A 25 kg drone lands on two straight skids, on stubble, gravel or a pickup's bed. We want something soft at both ends of each skid, 8,000 pieces a year in all.

The skid is a 20 mm aluminium tube. Measured from its middle, a leg fitting ends at 106 mm and the skid itself at 278 mm, where a plug with a 26 mm rim closes it. The fitting is 26 mm across, on the skid's axis, and should not touch flat ground. The four pieces share the weight, about 61 N each at rest and more in a hard landing. They must stay put when the drone is dragged a little, and growers should be able to replace them without tools or glue. Expect water, mud and sun.

Extruded foam rubber tube, cut to length, does the job with no tooling and slides on by hand.

The bore is 19 mm on a 20 mm skid. The foam is stretched by about 5 % and holds by its own grip, and the plug's wider rim helps to keep it from creeping off the end.

The outside is 32 mm, so unloaded foam holds the 26 mm fitting 3 mm off the ground. The wall is 6.5 mm thick before fitting, but on flat ground only those 3 mm soften a landing before the fitting touches. Whether it stays clear at rest depends on the foam's hardness and needs a test.

At 168 mm it fills the 172 mm between fitting and skid end, less 4 mm for cutting tolerance. The long contact spreads the 61 N and leaves little bare tube outside the fittings to strike a stone.

The model, in build123d:

```python
"""Skid sleeve. x runs outward along the skid's axis from the sleeve's inner end, which lies 110 mm from the skid's middle."""

from build123d import *

STRETCH = 0.95  # bore of a rubber sleeve over the tube that it grips
LEG_D = 20
SLEEVE_D = 32
SLEEVE_L = 168
ON_FLOOR = (Align.CENTER, Align.CENTER, Align.MIN)


def drill(bores):
    """Cuts the holes into the part that is being built."""
    for b in bores:
        with Locations(Plane(origin=b.at, z_dir=b.along)):
            Cylinder(b.d / 2, b.depth, align=ON_FLOOR, mode=Mode.SUBTRACT)
            if b.kind == "tap":
                Cylinder(b.drill_d / 2, b.drill_depth, align=ON_FLOOR, mode=Mode.SUBTRACT)


d = SLEEVE_D
wall = (SLEEVE_D - STRETCH * LEG_D) / 2
start = 0
end = SLEEVE_L
bores = ()

with BuildPart() as part:
    with BuildSketch(Plane.YZ.offset(start)):
        Circle(d / 2)
        Circle(d / 2 - wall, mode=Mode.SUBTRACT)
    extrude(amount=end - start)
    drill(bores)

result = part.part
```
